A camera module on a robot car needs a rear closure that also carries the whole module on a metal bracket, by M3 screws from behind at x ±12, y 8 mm, measured from the centre of its outer face with z forward. Its housing has a 57 x 41.2 mm outline with a lens boss rising to y 31.2, a rear rim at z 1.6 and 1.6 mm walls, and the right wall has a window open to the rim, 12.5 mm wide there with edges leaning 3 degrees, above which a socket begins at z 6.8. A 1 mm circuit board is to be clamped with its rear face at z 11.6 by four 2.2 mm screws at x ±23.6, y ±16.1, and the image sensor's back, at y 25.5, z 15.7, needs support against a push on the lens. Expect knocks of 50 N on the front, and 2,000 modules a year.

So many heights to hold from one plate make this a moulding, in ABS like any case that schoolchildren handle. The plate is 1.6 mm thick and follows the housing's outline, with short lips that centre it with 0.15 mm of play.

Four hollow posts reach z 11.6. The case screws run through them, so tightening the case also clamps the board. A cross-shaped post ends at z 15.7, right behind the sensor. A cross is stiff without a thick core that would sink.

The M3 screws hold in brass inserts, since threads in ABS wear out with repeated use. Their bosses are 4.8 mm high and closed at the inner end. Four ribs, 4.5 mm high and 33 mm long, stiffen the plate; two of them run through the bosses and spread a knock toward the rim.

A tongue closes the window under the socket, with edges leaning 3 degrees to match, and stops 0.4 mm short of the socket.

The part in CadQuery (millimetres):

```python
"""Camera back."""

import math
import cadquery as cq

DRAFT, SHUT_OFF = 0.6, 3  # degrees: on moulded walls, and on windows' edges, where the mould's halves shut on each other
CAMERA_W = 57
CAMERA_H = 41.2
CAMERA_CORNER = 2.6
CAMERA_WALL = 1.6
BROW_HALF = 9.6
BROW_TOP = 30.4
BROW_CROWN = 0.8
BROW_FLARE = 4.5
BROW_D = 20.3
LENS_Y = 25.5
SENSOR_BODY = (6, 3)
SENSOR_POST = (4.6, 1.3)
CAMERA_BOARD_T = 1
CAMERA_BOARD_Z = 12.6
CAMERA_SCREWS, CAMERA_MOUNT = (47.2, 32.2), (12, 8)
RIB = (1.2, 33, 4.5)
RIB_PITCH = 8
PORT_WINDOW = (12.5, 5.2)


def corners(x, y):
    return [(sx * x, sy * y) for sy in (-1, 1) for sx in (-1, 1)]


def lean(height, angle=DRAFT):
    return height * math.tan(math.radians(angle))


def make_brow(thickness):
    """The raised lens boss, crowned on top, which flares into the top of the case."""
    foot, toe = CAMERA_H / 2 - 0.2, BROW_HALF + BROW_FLARE
    reach = BROW_FLARE * math.sqrt(0.5)
    flare_x, flare_y = toe - reach, foot + BROW_FLARE - reach
    return (
        cq.Workplane("XY")
        .moveTo(-toe, foot)
        .lineTo(-toe, foot - 1.3)
        .lineTo(toe, foot - 1.3)
        .lineTo(toe, foot)
        .threePointArc((flare_x, flare_y), (BROW_HALF, foot + BROW_FLARE))
        .lineTo(BROW_HALF, BROW_TOP)
        .threePointArc((0, BROW_TOP + BROW_CROWN), (-BROW_HALF, BROW_TOP))
        .lineTo(-BROW_HALF, foot + BROW_FLARE)
        .threePointArc((-flare_x, flare_y), (-toe, foot))
        .close()
        .extrude(thickness)
        .edges("|Z")
        .edges(">Y")
        .fillet(1.8)
    )


CAMERA_BOSSES = corners(CAMERA_SCREWS[0] / 2, CAMERA_SCREWS[1] / 2)
CAMERA_PARTS_Z = CAMERA_BOARD_Z - CAMERA_BOARD_T
SENSOR_Z = BROW_D - CAMERA_WALL
CAMERA_INSERTS = [(side * CAMERA_MOUNT[0], CAMERA_MOUNT[1]) for side in (-1, 1)]


def make_camera_back():
    lip = CAMERA_WALL + 0.15
    inside = cq.Workplane("XY", origin=(0, 0, CAMERA_WALL))
    back = (
        cq.Workplane("XY")
        .box(CAMERA_W, CAMERA_H, CAMERA_WALL, centered=(True, True, False))
        .edges("|Z")
        .fillet(CAMERA_CORNER)
        .union(make_brow(CAMERA_WALL))
    )

    # lips that centre it in the shell
    side = CAMERA_W / 2 - lip - 0.5
    lips = (
        inside.pushPoints([(-side, 0)])
        .rect(1, 7)
        .extrude(1.5, taper=1)
    )
    back = back.union(lips)
    lips = (
        inside.pushPoints([(side, -10), (side, 10)])
        .rect(1, 4)
        .extrude(1.5, taper=1)
    )
    back = back.union(lips)
    lips = (
        inside.rarray(28, CAMERA_H - 2 * lip - 1, 2, 2)
        .rect(8, 1)
        .extrude(1.5, taper=1)
    )
    back = back.union(lips)

    # ribs carry a knock from the inserts to the rim
    ribs = (
        inside.rarray(RIB_PITCH, 1, 4, 1)
        .rect(*RIB[:2])
        .extrude(RIB[2], taper=DRAFT)
    )
    back = back.union(ribs)

    # the tongue under the port, whose edges lean with the window's
    rise = CAMERA_PARTS_Z - PORT_WINDOW[1] - CAMERA_WALL
    tongue = (
        cq.Workplane("XY", origin=((CAMERA_W - CAMERA_WALL) / 2, 0, CAMERA_WALL))
        .rect(CAMERA_WALL, PORT_WINDOW[0] - 0.3)
        .workplane(offset=rise)
        .rect(CAMERA_WALL - 2 * lean(rise, 1), PORT_WINDOW[0] - 0.3 - 2 * lean(rise, SHUT_OFF))
        .loft(ruled=True)
    )
    back = back.union(tongue)

    # a post takes a push on the lens
    cross = cq.Sketch().rect(*SENSOR_POST).rect(*SENSOR_POST, angle=90).clean()
    post = (
        cq.Workplane("XY", origin=(0, LENS_Y, CAMERA_WALL))
        .placeSketch(cross)
        .extrude(SENSOR_Z - SENSOR_BODY[1] - CAMERA_WALL, taper=DRAFT)
    )
    back = back.union(post)

    for x, y in CAMERA_BOSSES:
        boss = cq.Solid.makeCone(2.42, 2.3, CAMERA_PARTS_Z - CAMERA_WALL, cq.Vector(x, y, CAMERA_WALL))
        bore = cq.Solid.makeCone(1.32, 1.2, CAMERA_PARTS_Z, cq.Vector(x, y, 0))
        back = back.union(cq.Workplane(obj=boss)).cut(cq.Workplane(obj=bore))
    for x, y in CAMERA_INSERTS:
        boss = cq.Solid.makeCone(3.8, 3.7, 4.8, cq.Vector(x, y, CAMERA_WALL))
        bore = cq.Solid.makeCone(2.02, 1.97, 5, cq.Vector(x, y, 0))
        back = back.union(cq.Workplane(obj=boss)).cut(cq.Workplane(obj=bore))
    return back


result = make_camera_back()
```
